A wheel roller floats endwise between two PTFE-faced washers. Its hollow steel core is too thin at the ends to run on them, so each end needs a running face that turns with the roller.

- Core: end face 52 mm across, bore 44.98 mm. A needle bearing begins 4.5 mm inside.
- A fixed sleeve of 34.98 mm passes through.
- Washer: 35.2 mm bore, 54 mm outside, 1.5 mm thick. It lies against a lug 3.75 mm from the core's end; 0.25 mm must remain as play.
- The part also holds a 35 x 42 x 4 mm seal that keeps grease in.
- With a centred payload, end thrust is up to 11 kN in level travel and 15 kN at rated torque.
- Water and dust reach it. 768 a year.

Of the 3.75 mm outside the core, washer and play take 1.75, which leaves a flange 2 mm thick. It covers the washer's full 54 mm, and its 35.6 mm bore clears the sleeve by 0.3 mm all round. The running face is then 1295 mm2, and the thrust gives 8.5 to 11.6 MPa.

A spigot of 45.02 mm presses into the core with 0.04 mm of interference. It is 4 mm long and stops 0.5 mm short of the bearing. Inside it, a 41.98 mm seat takes the seal, so one part does both jobs in the depth available.

Rust would roughen the face and wear the PTFE, so the ring is stainless. Grade 303 machines freely, which counts at 768 a year: the ring is turned, bored and parted off in one chucking. The spigot and the face are then ground, the face to Ra 0.4.

The model, in build123d:

```python
"""Thrust ring."""

from functools import cache
from build123d import *

NEEDLE_SEAT = 44.98
ROLLER_SEAL_W = 4
THRUST_WASHER = (35.2, 54, 1.5)
THRUST_RING_T, THRUST_RING_BORE, THRUST_SPIGOT_D = 2, 35.6, NEEDLE_SEAT + 0.04  # a flanged ring in each end of the core gives the washer a full face
ROLLER_SEAL_SEAT = 41.98


def outline(*points):
    area = sum(a[0] * b[1] - b[0] * a[1] for a, b in zip(points, points[1:] + points[:1]))
    Polygon(*(points if area > 0 else points[::-1]), align=None)


def turned(*points):
    """A solid of revolution about z, from (diameter, z) points."""
    with BuildSketch(Plane.XZ) as section:
        outline(*[(d / 2, z) for d, z in points])
    revolve(section.sketch, Axis.Z)


THRUST_SPIGOT = [(THRUST_SPIGOT_D - 0.6, -ROLLER_SEAL_W), (THRUST_SPIGOT_D, 0.5 - ROLLER_SEAL_W), (THRUST_SPIGOT_D, 0), (THRUST_WASHER[1], 0)]
SEAL_SEAT = [(ROLLER_SEAL_SEAT + 0.6, -ROLLER_SEAL_W), (ROLLER_SEAL_SEAT, 0.5 - ROLLER_SEAL_W), (ROLLER_SEAL_SEAT, 0), (THRUST_RING_BORE, 0)]


@cache
def make_thrust_ring():  # pressed in to its flange; its ground face passes traction, and the weight's share along the roller, to the washer's PTFE side
    with BuildPart() as p:
        turned(*THRUST_SPIGOT, (THRUST_WASHER[1], THRUST_RING_T), (THRUST_RING_BORE, THRUST_RING_T), *SEAL_SEAT[::-1])
    return p.part


result = make_thrust_ring()
```
